A switch outside a small air cylinder has to sense where the piston is. I need the piece that carries the magnet below the piston, away from its magnetic steel.

Take the piston's foot as the datum. Above it is a blind socket, 5.8 mm across and 4.5 mm deep, with a root radius of 0.5 mm. The magnet is a disc of 4 x 3 mm, magnetised along its axis, and its underside belongs 6.37 mm below the foot. The space round it is a 7 mm bore that ends 8 mm below the foot at the lowest position; air passes through it at up to 8 bar. Both joints are bonded, the socket first. The piston makes 2.4 mm strokes in 0.02 s. Yearly need: 1,000.

The holder must not carry the field into the piston, so it is aluminium 6061-T6, which is non-magnetic and light on a piston that stops hard. It is round throughout, and is turned from bar.

Its length is 4.5 + 6.37 = 10.87 mm, so the magnet sits at the right height once the holder bottoms in the socket. The outside is 5.7 mm, which leaves 0.05 mm all round for adhesive and 0.65 mm to the bore for the air. A 0.5 mm chamfer on the upper end clears the socket's root radius; without it the holder would stand off the bottom.

The magnet's pocket is 4.1 mm wide and 3 mm deep, so the magnet ends flush, inside a wall of 0.8 mm. A 3 mm hole runs on through the holder. It lets the trapped air out of the blind socket during bonding, and leaves a shoulder for the magnet to rest on.

The part in FreeCAD (millimetres):

```python
"""Magnet holder, upright. z = 0 is its lower end, flush with the magnet's underside and 6.37 mm below the piston's foot.

Names in _Z are heights in the whole cylinder, from the end of its mounting stud.
"""

import FreeCAD as App
import Part
from FreeCAD import Vector
from math import cos, radians, sin

STUD_LENGTH = 9.5
BASE_Z = STUD_LENGTH
LEAD_IN = 0.3
OVERTRAVEL = 3  # the piston drives two gripper jaws, which close this many degrees past parallel
ARM, ARM_DROP = 7.2, 5.75  # from a jaw's pivot to the point where the piston moves it: across, and down
SHUT_LIFT = ARM * sin(radians(-OVERTRAVEL)) + ARM_DROP * (1 - cos(radians(-OVERTRAVEL)))  # the piston's lowest position, from where the jaws are parallel
FLOOR_Z = BASE_Z + 11
PISTON_Z = FLOOR_Z - SHUT_LIFT  # the piston's foot with the jaws parallel, 0.37 above its lowest position
SOCKET_D, SOCKET_DEPTH, SOCKET_RADIUS = 5.8, 4.5, 0.5  # for the magnet's holder
MAGNET_D, MAGNET_LENGTH, MAGNET_Z = 4, 3, BASE_Z + 5  # its underside, flush with the holder's
GLUE_GAP, VENT_D = 0.1, 3  # the vent lets the air out of the socket as the holder goes in
HOLDER_D, HOLDER_LENGTH, POCKET_D = SOCKET_D - GLUE_GAP, PISTON_Z + SOCKET_DEPTH - MAGNET_Z, MAGNET_D + GLUE_GAP

holder = Part.makeCylinder(HOLDER_D / 2, HOLDER_LENGTH)
top_edges = [e for e in holder.Edges if e.CenterOfMass.z > HOLDER_LENGTH - 0.01]
holder = holder.makeChamfer(SOCKET_RADIUS, top_edges)

# Pocket for the magnet, and the vent
sink_radius = POCKET_D / 2 + LEAD_IN
holder = holder.cut(Part.makeCylinder(POCKET_D / 2, MAGNET_LENGTH))
holder = holder.cut(Part.makeCone(sink_radius, 0, sink_radius))  # 90 degree countersink
holder = holder.cut(Part.makeCylinder(VENT_D / 2, HOLDER_LENGTH))

result = holder.removeSplitter()
Part.show(result)
```
